A motor's cooling blower needs its own small connection box, on the flat back of its casing. Datum: the blower's axis on the box's mounting face, z away from the blower.

- The back has four M4 threads on a 58 mm circle, at 45 degrees, and a 14 mm hole on the axis where four thin wires come out. A gasket squeezed to 1 mm seals the joint.
- Inside go a three-pole terminal strip with two M3 holes 12 mm apart, and an M4 earth screw. The screwdriver comes from the open side.
- One M16 x 1.5 cable entry faces the motor's rear; some customers will want it on the opposite side.
- The lid is 114 mm square, with M4 screws 98 mm apart each way.
- The supply is 400 V, 0.37 A; protection is IP23.
- Plan for 1,000 a year.

Seats, posts and an open hollow suit a casting, so this is A356 poured in a steel mould, with 3 mm walls.

A 76 mm square neck, 9 mm high, stands on the blower; its hollow takes the four screws, driven from inside, and a 16 mm hole for the wires. Above it the box widens to 114 mm and ends 45 mm from the mounting face. The corners are filled for the lid's M4 threads.

The strip's two posts and the earth post all end 20 mm up, in easy reach of a screwdriver. The strip stands to one side of the wires and the earth screw to the other.

One of the strip's posts rises from the neck's hollow. Standing free, it would leave a gap to the neck's wall that is 9 mm deep but only 1 to 1.8 mm wide. Steel that thin would soon break out of the mould, so this gap is closed with metal, 8 mm wide at its foot like the post and up to the box's floor, 12 mm from the mounting face.

All four sides carry a blind flat, 28 mm wide. Only the one in use is faced and tapped, so the same mould could serve an entry on the opposite side; on the other two, strip and earth screw are in the way. A pad inside thickens the wall behind this entry to about 6 mm, or four turns of thread. The opposite side has no pad and only about 3.4 mm of wall, so a cable gland there should get a locknut.

CAD program (build123d, mm):

```python
"""Blower box."""

from functools import cache
from math import cos, radians, sin, tan
from build123d import *

STOCK = 1.5  # a hole's cutter starts this far, and 1 mm more, outside its face
CAST_R = 2  # in the corners of cast hollows
PITCH = {3: 0.5, 4: 0.7, 5: 0.8, 6: 1, 8: 1.25, 10: 1.5, 12: 1.75}
TAP_DRILL = {3: 2.5, 4: 3.3, 5: 4.2, 6: 5, 8: 6.8, 10: 8.5, 12: 10.2}
CLEAR = {3: 3.4, 4: 4.5, 5: 5.5, 6: 6.6, 8: 9, 10: 11}
RUN_OUT = 1.75  # pitches drilled past a blind thread
ENTRIES = ((50, -47.5, 0.5, 56, 5), (40, 47.5, 0.5, 46, 90), (20, 0, -14.5, 24, -8), (16, 0, 18.5, 20, -20))
MOTOR_LEAD_D = 14
NECK_CIRCLE = 58
FAN_BOX_W = 114
FAN_BOX_R = 8
FAN_BOX_H = 36
FAN_NECK_W = 76
FAN_NECK_H = 9
FAN_BOX_WALL = 3
FAN_BOX_EDGE = 3
FAN_BOX_PAD = 28
FAN_BOX_CORNER = 17
FAN_LID_SCREW = 49
FAN_LID_THREAD = 10
STRIP_X, STRIP_Y, STRIP_PITCH, STRIP_Z, STRIP_THREAD = 10, 35.5, 12, 20, 7  # its clamps face along the wall, the supply's toward the entry
FAN_EARTH_AT = (0, -44)
FAN_EARTH_THREAD = 7.5


def polar(r, angle):
    return r * cos(radians(angle)), r * sin(radians(angle))


def circle_of(d, count, start=0):
    return [polar(d / 2, start + 360 * i / count) for i in range(count)]


def corners(x, y):
    return [(x, y), (-x, y), (-x, -y), (x, -y)]


def turned(*profile):
    """The solid of a (radius, z) outline."""
    with BuildPart() as part:
        with BuildSketch(Plane.XZ):
            Polygon(*profile, align=None)
        revolve(axis=Axis.Z)
    return part.part


def tube(outside, bore, z0, z1):
    return turned((bore / 2, z0), (outside / 2, z0), (outside / 2, z1), (bore / 2, z1))


def sink(points, way, cutter):
    """Takes the cutter, drawn along +z from its mouth, out of the piece at each point."""
    with Locations(*[Plane(origin=p, z_dir=way) for p in points]):
        add(cutter, mode=Mode.SUBTRACT)


def hole(d, depth):
    return tube(d, 0, -STOCK - 1, depth)


def drilled_depth(size, thread):
    return round(thread + RUN_OUT * PITCH[size], 1)


def tapped(size, thread):
    core, deep = TAP_DRILL[size] / 2, drilled_depth(size, thread)
    return turned((0, -1), (size / 2, -1), (size / 2, thread), (core, thread), (core, deep), (0, deep + core * tan(radians(20))))


def at_z(points, z):
    return [(x, y, z) for x, y in points]


def tray(outline, mouth, floor, draft):
    """A cast hollow from z = mouth to z = floor, with rounded corners."""
    with BuildPart() as hollow:
        extrude(Plane.XY.offset(mouth) * outline, floor - mouth, taper=draft)
        fillet(hollow.edges().group_by(Axis.Z)[-1 if floor > mouth else 0], CAST_R)
    return hollow.part


UP, DOWN = (0, 0, 1), (0, 0, -1)
NECK_SCREWS = circle_of(NECK_CIRCLE, 4, 45)
FAN_LID_SCREWS = corners(FAN_LID_SCREW, FAN_LID_SCREW)
STRIP_SCREWS = [(STRIP_X, STRIP_Y + side * STRIP_PITCH / 2) for side in (-1, 1)]


def fan_box_outline():
    """A flat for a cable entry stands on each side."""
    with BuildSketch() as outline:
        RectangleRounded(FAN_BOX_W - 1, FAN_BOX_W - 1, FAN_BOX_R)
        Rectangle(FAN_BOX_W, FAN_BOX_PAD)
        Rectangle(FAN_BOX_PAD, FAN_BOX_W)
        fillet([v for v in outline.vertices() if min(abs(v.X), abs(v.Y)) < FAN_BOX_PAD and max(abs(v.X), abs(v.Y)) < FAN_BOX_W / 2 - 0.1], 0.4)
    return outline.sketch


def fan_box_opening(corner=FAN_BOX_CORNER):
    """Its corners are filled for the lid's screws."""
    side = FAN_BOX_W - 1 - 2 * FAN_BOX_WALL
    with BuildSketch() as opening:
        Rectangle(side, side)
        chamfer(opening.vertices(), corner)
        fillet(opening.vertices(), 6)
    return opening.sketch


def fan_box_shell(joint, height, draft):
    """The outside of box or lid, from their joint; its far edges are rounded."""
    with BuildPart() as envelope:
        with BuildSketch(Plane.XY.offset(joint)):
            RectangleRounded(FAN_BOX_W + 0.2, FAN_BOX_W + 0.2, FAN_BOX_R + 0.5)
        extrude(amount=height, taper=draft)
        fillet(envelope.edges().group_by(Axis.Z)[-1 if height > 0 else 0], FAN_BOX_EDGE)
    with BuildPart() as shell:
        extrude(Plane.XY.offset(joint) * fan_box_outline(), height, taper=draft)
        add(envelope.part, mode=Mode.INTERSECT)
    return shell.part


FAN_RIM = FAN_NECK_H + FAN_BOX_H
FAN_ENTRY = (0.6 - FAN_BOX_W / 2, 0, FAN_RIM - 20)
FAN_FLOOR_HOLES = ((NECK_SCREWS, CLEAR[4]), ([(0, 0)], MOTOR_LEAD_D + 2))


@cache
def blower_box_casting():
    """z = 0 is the face of its neck."""
    floor = FAN_NECK_H + FAN_BOX_WALL
    with BuildPart() as box:
        add(fan_box_shell(FAN_RIM, -FAN_BOX_H, 1))
        with BuildSketch(Plane.XY.offset(FAN_NECK_H)):
            RectangleRounded(FAN_NECK_W, FAN_NECK_W, 14)
        extrude(amount=-FAN_NECK_H, taper=3)
        add(tray(fan_box_opening(), FAN_RIM, floor, 1.5), mode=Mode.SUBTRACT)
        with BuildSketch(Plane.XY.offset(floor)):
            RectangleRounded(FAN_NECK_W - 2 * FAN_BOX_WALL, FAN_NECK_W - 2 * FAN_BOX_WALL, 14 - FAN_BOX_WALL)
        extrude(amount=-FAN_NECK_H, taper=3, mode=Mode.SUBTRACT)
        with BuildSketch(Plane.XY.offset(floor)):  # room for the entry's thread
            with Locations((FAN_BOX_WALL + 2 - FAN_BOX_W / 2, 0)):
                Rectangle(4.4, FAN_BOX_PAD - 4)
        extrude(amount=FAN_RIM - floor - 4, taper=1.5)
        for at, r, foot in ((STRIP_SCREWS[0], 3.5, FAN_BOX_WALL), (STRIP_SCREWS[1], 3.5, floor), (FAN_EARTH_AT, 4.2, floor)):
            with Locations(at):
                add(turned((0, foot), (r + 0.5, foot), (r, STRIP_Z), (0, STRIP_Z)))
        with BuildSketch(Plane.XY.offset(FAN_BOX_WALL - 1)):  # joins the strip's inner post to the neck's wall: the gap would be too thin for the mould's steel
            with Locations(STRIP_SCREWS[0]):
                Rectangle(8, 7, align=(Align.CENTER, Align.MIN))
        extrude(amount=floor - FAN_BOX_WALL + 1, taper=3)
    return box.part


with BuildPart() as box:
    add(blower_box_casting())
    sink([FAN_ENTRY], (-1, 0, 0), tube(22, 0, 0, 2))
    sink([FAN_ENTRY], (1, 0, 0), hole(ENTRIES[3][0], 8))
    sink(at_z(FAN_LID_SCREWS, FAN_RIM), DOWN, tapped(4, FAN_LID_THREAD))
    sink(at_z(STRIP_SCREWS, STRIP_Z), DOWN, tapped(3, STRIP_THREAD))
    sink(at_z([FAN_EARTH_AT], STRIP_Z), DOWN, tapped(4, FAN_EARTH_THREAD))
    for points, d in FAN_FLOOR_HOLES:
        sink(at_z(points, 0), UP, hole(d, FAN_BOX_WALL))

result = box.part
```
